- The visible outer half of a toy robot's right arm, with shoulder, elbow and an open claw. It closes over a flat steel arm plate, 0.46 mm thick.
- Datum: shoulder axis and the plate's outer face. The elbow is 20.3 mm along x; the claw's centre is 20 mm further, turned up 76°.
- Plate outline: discs of 17.5 mm at the shoulder, 12.3 at the elbow and 13.3 at the claw, joined by bars 8.7 and 8.3 wide. The claw's mouth faces away from the elbow.
- Three notches in the plate's edge, 2.4 wide. Their floors lie 8.0 mm from the shoulder's axis at 165°, 5.4 from the elbow's at −70°, and 2.85 from the claw's centre, in its mouth.
- To be covered at the shoulder: a shaft end 2.6 mm high and a 7 mm washer.
- A key's stem, 2.6 mm in radius, passes 7.4 mm from the shoulder–elbow line.
- The display box leaves 11 mm above the plate.
- 50,000 a year, one paint colour.

A full-looking arm at little weight calls for a hollow shell, so I draw it in one piece from 0.25 mm DC01, tinned and painted.

Each part of the arm has its own height: 7 mm at the shoulder, 6 at the elbow, 5.2 at the claw, with lower bars of 4.3 and 3.7 between them. The joints then read as separate drums, and the shoulder easily covers the shaft end. Shallow dishes, 0.7 mm deep, mark the elbow and claw.

Drawing needs soft edges. The top edges have radii of 1.1 to 1.6 mm, and the drums run into the bars with a 0.6 mm blend.

The outline stays 0.35 mm inside the plate's, so the plate frames it and hides small trimming errors. The upper bar is 8 mm wide and clears the key's stem by 0.8 mm.

Three 2 mm tabs left at the trimmed rim drop into the notches and fold under the plate, so no separate fastener is needed.

The part in CadQuery (millimetres):

```python
"""Right arm."""

import math
import cadquery as cq

TIN = 0.25
ARM_PLATE_T = 0.46
SEAM = 0.1  # between a trimmed rim and what it stands on
UPPER_L = 20.3
FORE_L = 20
ELBOW_BEND = 76
SHOULDER_D, SHOULDER_H, ELBOW_D, ELBOW_H, CLAW_D, CLAW_H = 16.8, 7, 11.6, 6, 12.6, 5.2
UPPER_W = 8
UPPER_H = 4.3
FORE_W = 7.6
FORE_H = 3.7
ARM_R = 1.3
DISH_D, DISH_H, JAW_AT, JAW_W, JAW_OPEN = 7, 0.7, 3.2, 3.2, 28
SHOULDER_TAB_AT, ELBOW_TAB_AT, ARM_BLEND = 165, -70, 0.6
UP = cq.Vector(0, 0, 1)


def polar(radius, angle):
    return cq.Vector(radius * math.cos(math.radians(angle)), radius * math.sin(math.radians(angle)), 0)


def tab(at, along, toward, reach, fold, width, t=TIN):
    """A tab that runs on from an edge and is folded over what it holds; at lies on the face inside the fold."""
    radius = 0.6 * t
    return (
        cq.Workplane(cq.Plane(origin=at, xDir=along, normal=along.cross(toward * -1)))
        .moveTo(-0.4, 0)
        .lineTo(reach - radius, 0)
        .tangentArcPoint((radius, -radius))
        .lineTo(reach, -fold)
        .lineTo(reach + t, -fold)
        .lineTo(reach + t, -radius)
        .tangentArcPoint((-radius - t, radius + t))
        .lineTo(-0.4, t)
        .close()
        .extrude(width / 2, both=True)
    )


ELBOW = cq.Vector(UPPER_L, 0, 0)
CLAW = ELBOW + polar(FORE_L, ELBOW_BEND)
ARM_TABS = [  # place on the wall's outer face, way inward
    (polar(SHOULDER_D / 2 - 0.04, SHOULDER_TAB_AT), polar(-1, SHOULDER_TAB_AT)),
    (ELBOW + polar(ELBOW_D / 2 - 0.04, ELBOW_TAB_AT), polar(-1, ELBOW_TAB_AT)),
    (CLAW + polar(JAW_AT, ELBOW_BEND), polar(-1, ELBOW_BEND)),
]
ARM_TAB_W = 2


def claw_outline(by):
    """The claw, open toward x, grown all round."""
    slope = math.radians(JAW_OPEN)
    back, reach = JAW_AT + by, CLAW_D / 2 + 1
    throat = JAW_W / 2 + by * math.tan(slope) - by / math.cos(slope)
    mouth = throat + (reach - back) * math.tan(slope)
    return (
        cq.Sketch()
        .circle(CLAW_D / 2 + by)
        .polygon([(back, -throat), (reach, -mouth), (reach, mouth), (back, throat), (back, -throat)], mode="s")
        .reset()
        .vertices("<X")
        .fillet(0.6 - by)
        .reset()
        .vertices(">X")
        .fillet(1.4 + by)
        .reset()
    )


def dish(inset):
    """The hollow in the elbow and the claw, below z = 0."""
    r = DISH_D / 2 + inset * 0.35
    slope = math.atan2(2 * DISH_H, 2)
    setback = (0.6 + inset) * math.tan(slope / 2)
    return (
        cq.Workplane("XZ")
        .moveTo(0, -DISH_H)
        .lineTo(r - 1 - setback, -DISH_H)
        .tangentArcPoint((setback * (1 + math.cos(slope)), setback * math.sin(slope)))
        .lineTo(r + 1, DISH_H)
        .lineTo(0, DISH_H)
        .close()
        .revolve(360, (0, 0, 0), (0, 1, 0))
    )


def disc(diameter):
    return cq.Sketch().circle(diameter / 2)


def bar(length, width):
    return cq.Sketch().rect(length, width).vertices().fillet(2).reset()


def boss(section, height, radius, skirt):
    """A drawn boss of an outline, with its top edge rounded."""
    start = SEAM - skirt
    return (
        cq.Workplane("XY", origin=(0, 0, start))
        .placeSketch(section)
        .extrude(height - start)
        .faces(">Z")
        .edges()
        .fillet(radius)
    )


def creases(solid):
    """The edges at which two faces meet at an angle, but for those of the underside."""
    floor, found = solid.BoundingBox().zmin, []
    for edge in solid.Edges():
        middle = edge.positionAt(0.5)
        pair = edge.ancestors(solid, "Face").Faces()
        if len(pair) == 2 and middle.z > floor + 0.01 and pair[0].normalAt(middle).dot(pair[1].normalAt(middle)) < 0.98:
            found.append(edge)
    return found


def arm_form(inset, skirt=0):
    """The right arm's outer face, or with inset its inner one."""
    shoulder = boss(disc(SHOULDER_D - 2 * inset), SHOULDER_H - inset, ARM_R + 0.3 - inset, skirt)
    elbow = boss(disc(ELBOW_D - 2 * inset), ELBOW_H - inset, ARM_R - inset, skirt)
    upper = boss(bar(UPPER_L, UPPER_W - 2 * inset), UPPER_H - inset, ARM_R + 0.3 - inset, skirt)
    fore = boss(bar(FORE_L, FORE_W - 2 * inset), FORE_H - inset, ARM_R + 0.3 - inset, skirt)
    claw = boss(claw_outline(-inset), CLAW_H - inset, 1.1 - inset, skirt)
    form = (
        shoulder
        .union(upper.translate(ELBOW * 0.5))
        .union(elbow.translate(ELBOW))
        .union(fore.rotate((0, 0, 0), (0, 0, 1), ELBOW_BEND).translate((ELBOW + CLAW) * 0.5))
        .union(claw.rotate((0, 0, 0), (0, 0, 1), ELBOW_BEND).translate(CLAW))
    )
    form = form.newObject(creases(form.val())).fillet(ARM_BLEND + inset)
    for top in (ELBOW + UP * (ELBOW_H - inset), CLAW + UP * (CLAW_H - inset)):
        form = form.cut(dish(inset).translate(top))
    return form.newObject(creases(form.val())).fillet(0.6 - inset)


def make_right_arm():
    arm = arm_form(0).cut(arm_form(TIN, 1))
    for at, inward in ARM_TABS:
        arm = arm.union(tab(at + inward * TIN, UP * -1, inward, ARM_PLATE_T, 1.4, ARM_TAB_W))
    return arm


result = make_right_arm()
```
